- Joins the lower ends of two guide rods and steadies a turning tool shaft between them.
- Datum: shaft axis; z = 0 at the shaft's lower end, x towards the rods.
- Shaft: Ø35 mm up to z = 54, Ø40 above; turns and carries a 50 kg tool.
- Bearing on it: 35 × 55 × 10 mm, z = 44 to 54. Its outer ring must be free to move 1 mm endways.
- Rods: Ø16 mm, at x = 88, y = ±72, ending at z = 53, with M8 threads in their ends. They must find their own line before they are tightened.
- Side load at the tool: about 500 N.
- Room: z = 34 to 64; tools need the shaft up to z = 30. At full fold a fixed riser passes the rear corners, its surface about 135 mm from the shaft.
- Press-shop air. 200 a year.

The plate must hold three axes in line, so it is one piece of 6061, milled with the rod side first. It is 25 mm thick, from z = 36 to 61.

The bearing's Ø55 H7 seat opens downward and is 19 mm deep, which leaves 1 mm above the ring for end play. A round nose of radius 41 mm leaves 13.5 mm of metal round it, and from there the sides flare out to the rods.

Each rod stands in a Ø17 recess, 8 mm deep. The 0.5 mm of play all round lets it settle before its M8 screw is tightened from below. The screw heads are sunk 8.5 mm, so nothing hangs under the plate.

The rear corners are clipped by 8 mm. That brings them from 136 to 131 mm from the shaft and gives the riser more room.

The model, in CadQuery:

```python
"""Tie plate. Its origin is on the shaft axis at the plate's underside, which is z = 36 in the brief."""

import math
import cadquery as cq

FLOAT = 1  # end play of a bearing that only steadies, and side play of what finds its own line
ROD_X, ROD_Y, ROD_D = 88, 72, 16
TIE_T, TIE_NOSE_R, TIE_CORNER, TIE_REAR, TIE_W, TIE_CLIP = 25, 41, 65, 104, 174, 8  # its clipped corners pass the conduit riser
SHAFT_D = 40
ROD_SEAT_LOW = 8
TIE_BEARING = (35, 55, 10)
TIE_BEARING_DEPTH = 18
CLEARANCE = {3: 3.4, 4: 4.5, 5: 5.5, 6: 6.6, 8: 9, 10: 11}
COUNTERBORE = {4: 8, 5: 10, 6: 11, 8: 14, 10: 18}
LEAD_IN = 0.5


def pair(x, y):
    return [(x, -y), (x, y)]


def frame_plan(nose, corner, rear, width, clip):
    """A round nose about the tool axis that flares out to the guide rods."""
    side = width / 2
    angle = math.atan2(side, corner) + math.acos(nose / math.hypot(corner, side))
    touch_x, touch_y = nose * math.cos(angle), nose * math.sin(angle)
    return (
        cq.Workplane("XY")
        .moveTo(touch_x, touch_y)
        .threePointArc((-nose, 0), (touch_x, -touch_y))
        .lineTo(corner, -side)
        .lineTo(rear - clip, -side)
        .lineTo(rear, -side + clip)
        .lineTo(rear, side - clip)
        .lineTo(rear - clip, side)
        .lineTo(corner, side)
        .close()
    )


underside = cq.Workplane("XY")
top = cq.Workplane("XY", origin=(0, 0, TIE_T))

plate = frame_plan(TIE_NOSE_R, TIE_CORNER, TIE_REAR, TIE_W, TIE_CLIP).extrude(TIE_T)

# Bearing seat with its lead-in, and the shaft's throat above it
plate = (
    plate.copyWorkplane(underside)
    .circle(TIE_BEARING[1] / 2)
    .cutBlind(TIE_BEARING_DEPTH + FLOAT)
    .edges(cq.selectors.NearestToPointSelector((0, 0, 0)))
    .chamfer(LEAD_IN)
    .copyWorkplane(underside)
    .circle((SHAFT_D + 1) / 2)
    .cutBlind(TIE_T)
)

# Rod seats from the top, with their bolts' heads sunk in the underside
plate = (
    plate.copyWorkplane(top)
    .pushPoints(pair(ROD_X, ROD_Y))
    .cboreHole(CLEARANCE[8], ROD_D + FLOAT, ROD_SEAT_LOW)
    .copyWorkplane(underside)
    .pushPoints(pair(ROD_X, ROD_Y))
    .circle(COUNTERBORE[8] / 2)
    .cutBlind(8.5)
)

result = plate
```
